Two cabinet doors need a stop at 100 degrees. Each has a link whose end slides along this rail, just inside the sill.

- Datum: the cabinet's middle, and the line on which both sliders run.
- Each slider is a screw head 7 mm across that hangs 3.2 mm below the rail's upper face.
- It stands 95.5 from the middle with the door shut, and 255.4 with it open, where it must stop.
- A 20 N pull on an open door's handle loads the slider with about 75 N along the line and 80 N across it.
- Hinge blocks stand 359 either side. Each offers two M3 screws, 5 in front of the line and 5 behind, 6.5 below the upper face.
- Room: 10.5 mm in front of the line and behind it, and 11.8 mm under the links.
- Drips of acid and water. 100 a year.

The rail can span the hinge blocks in one piece, 718 mm long, so it needs no brackets. Aluminium flat bar of 20 x 10 fits the room and is sawn to length. With 80 N across it at the open end, the bending moment is 7.1 N m, and the stress about 11 MPa.

Two grooves, 7.3 wide and 4 deep, guide the heads with 0.3 mm of play and leave 0.8 under them. The outer end of each groove is the door's stop, so its place matters: the slot's end centre lies at 255.25. The inner end runs 2 mm past the shut position, so the door closes on its magnets and not on the stay.

The M3 threads go into the ends, 9 mm deep, well away from the grooves. They are drilled in a jig. Anodising gives the steel heads a harder track and protects the rail from water, but not from acid, which dissolves the oxide and then eats the aluminium. The grooves have no drain, and each can hold 5 mL. So the manual must tell the user to put on gloves and wipe acid drips off the rail and out of the grooves at once, with a wet cloth and then a dry one.

CAD program (FreeCAD, mm):

```python
"""Stay rail."""

import math

import FreeCAD as App
import Part
from FreeCAD import Vector

SIDES = (1, -1)


def pair(middle, distance):
    return [middle - distance / 2, middle + distance / 2]


DOOR_SWING = 100
PIVOT_X = 365
PIVOT_Y = 20
HINGE_W = 12
STAY_ARM = 100
STAY_Y = 32
STAY_L = 170
STAY_RAIL_L, STAY_RAIL_Y, STAY_RAIL_Z, STAY_RAIL_W, STAY_RAIL_T = 2 * PIVOT_X - HINGE_W, 44.5, 95, 20, 10
STAY_RAIL_SCREWS = [(0, y, STAY_RAIL_Z + 3.5) for y in pair(STAY_RAIL_Y, 10)]
SLIDER_D, SLIDER_PLAY, SLIDER_DEPTH = 7, 0.3, 4  # the head of an M4 cap screw


def slider_x(swing):
    """Where the right stay's slider stands with the door so far open."""
    turn = App.Rotation(Vector(0, 0, 1), swing)
    pin = turn.multVec(Vector(-STAY_ARM, STAY_Y - PIVOT_Y, 0)) + Vector(PIVOT_X, PIVOT_Y, 0)
    return pin.x - math.sqrt(STAY_L ** 2 - (STAY_RAIL_Y - pin.y) ** 2)


PITCH = {1.6: 0.35, 3: 0.5, 4: 0.7, 5: 0.8, 6: 1, 9: 0.75, 10: 1.5}  # M9 is a fine thread


def holes(points, way, d, depth):
    """Holes from points on a face that looks along way."""
    return [Part.makeCylinder(d / 2, depth, p, -way) for p in points]


def tapped(points, way, d, depth):
    """Blind threads, drilled three pitches deeper."""
    return holes(points, way, d, depth) + holes(points, way, d - PITCH[d], depth + 3 * PITCH[d])


def slot(x1, x2, r, z):
    """A slot's face, with its ends' centres at x1 and x2."""
    return Part.Face(Part.Wire([
        Part.LineSegment(Vector(x1, -r, z), Vector(x2, -r, z)).toShape(),
        Part.Arc(Vector(x2, -r, z), Vector(x2 + r, 0, z), Vector(x2, r, z)).toShape(),
        Part.LineSegment(Vector(x2, r, z), Vector(x1, r, z)).toShape(),
        Part.Arc(Vector(x1, r, z), Vector(x1 - r, 0, z), Vector(x1, -r, z)).toShape(),
    ]))


def stay_grooves():
    """Each runs from 2 mm past the shut door's slider to where the open door's meets its end."""
    inner, outer = slider_x(0) - 2, slider_x(DOOR_SWING) - SLIDER_PLAY / 2
    grooves = []
    for s in SIDES:
        x1, x2 = sorted((s * inner, s * outer))
        face = slot(x1, x2, (SLIDER_D + SLIDER_PLAY) / 2, STAY_RAIL_T - SLIDER_DEPTH)
        grooves.append(face.extrude(Vector(0, 0, SLIDER_DEPTH)))
    return grooves


rail = Part.makeBox(STAY_RAIL_L, STAY_RAIL_W, STAY_RAIL_T, Vector(-STAY_RAIL_L / 2, -STAY_RAIL_W / 2, 0))
rail = rail.cut(stay_grooves())
for s in SIDES:
    points = [Vector(s * STAY_RAIL_L / 2, y - STAY_RAIL_Y, z - STAY_RAIL_Z) for _, y, z in STAY_RAIL_SCREWS]
    rail = rail.cut(tapped(points, Vector(s, 0, 0), 3, 9))

result = rail
Part.show(result)
```
